An industrial robot arm needs an end-stop buffer for its shoulder and elbow, four per arm and 6,000 a year. It sits on a flat machined iron face, about 60 mm long and 40 mm wide, with an M8 thread 20 mm deep near the middle. Measured from that thread's axis, a casting wall runs 21 mm away along one long side, at the elbow the lug's rib passes 25 mm away along the other, and lengthwise 76 mm is free. A flat lug swings toward the face and covers nearly its whole width, but at one end of the elbow's range only about 25 mm of its length, and at the other about 43 mm: at the end of the working range it is still at least 25 mm away, and one degree later 23.5 mm, by which point it must have touched. The buffer has to absorb 370 J from an elbow overrun before anything solid is hit; a full-speed shoulder crash of about 1.9 kJ may destroy it. Expect oil, grease and metal dust, and replacement in the field with ordinary tools.

370 J in less than 24 mm calls for a solid block of hard rubber. NBR of 90 Shore A withstands the oil and grease, and is pressed in a two-part mould that parts at the foot.

The block is 24 mm high, so the lug touches it just before the 23.5 mm point and clears it within the working range. Its foot, 40 × 58 mm, nearly fills the seat and stays 1 mm off the wall. The sides lean in by 1.7 mm over the height, which frees the block from the mould and gives it some room to bulge.

One M8 button screw holds it. The stepped hole takes a 4 mm steel sleeve at the foot, so the screw tightens on metal and its head only keeps the rubber step in place. The head's top lies 8.4 mm above the seat, which leaves 24 − 8.4 = 15.6 mm of stroke. The elbow's 370 J would use about 14 mm if the whole face were pressed, but the lug presses only about 25 mm of the length at one end of the elbow's range and about 43 mm at the other. With a shear modulus of about 7 MPa, the 15.6 mm take some 190 J at the first and 355 J at the second if the rubber bulges freely, and some 420 J and 790 J if it can spread only lengthwise, so 370 J may drive the lug onto the screw head at either end. That needs a drop test with lugs of both sizes, and with the wall and the rib beside the block, before series production. The shoulder crash would crush the block, as the brief allows.

CAD program (FreeCAD, mm):

```python
"""Damper. 90 Shore A. Its screw only keeps it in place, and leaves it 15.6 of stroke; an elbow overrun with 370 J should take about 14 if the whole face is pressed, which is untested."""

import math
import FreeCAD as App
import Part
from FreeCAD import Vector


def polar(radius, angle, u=0, v=0):
    return u + radius * math.cos(math.radians(angle)), v + radius * math.sin(math.radians(angle))


DAMPER_WIDE, DAMPER_LONG, DAMPER_HIGH = 40, 60, 24
DAMPER_SLEEVE_OUTSIDE, DAMPER_SLEEVE_WIDTH = 11, 4


def centred(wide, high, r):
    u, v = wide / 2 - r, high / 2 - r
    return (-u, -v, r), (u, -v, r), (u, v, r), (-u, v, r)


def belt(level, circles, inset=0):
    """A rounded rectangle, anticlockwise round its corner circles (u, v, r)."""
    arcs = []
    for k, (u, v, r) in enumerate(circles):
        start = 180 + 90 * k
        arcs.append([Vector(*polar(r - inset, start + turn, u, v), level) for turn in (0, 45, 90)])
    edges = []
    for arc, after in zip(arcs, arcs[1:] + arcs[:1]):
        edges.append(Part.Arc(*arc).toShape())
        edges.append(Part.LineSegment(arc[2], after[0]).toShape())
    return Part.Wire(edges)


def boss(circles, root, top, edge, slope):
    """A drafted pad, with its top edge rounded."""
    solid = Part.makeLoft([belt(root, circles), belt(top, circles, (top - root) * slope)], True, True)
    rim = [e for e in solid.Edges if all(abs(p.Z - top) < 1e-3 for p in e.Vertexes)]
    return solid.makeFillet(edge, rim)


r, seat = DAMPER_SLEEVE_OUTSIDE / 2, DAMPER_SLEEVE_WIDTH
part = boss(centred(DAMPER_WIDE, DAMPER_LONG - 2, 7), 0, DAMPER_HIGH, 2, 0.07)
part = part.cut(Part.makeCone(r - 0.3, r - 0.1, seat))
part = part.cut(Part.makeCone(7.2, 7.5, DAMPER_HIGH - seat, Vector(0, 0, seat)))

result = part
Part.show(result)
```
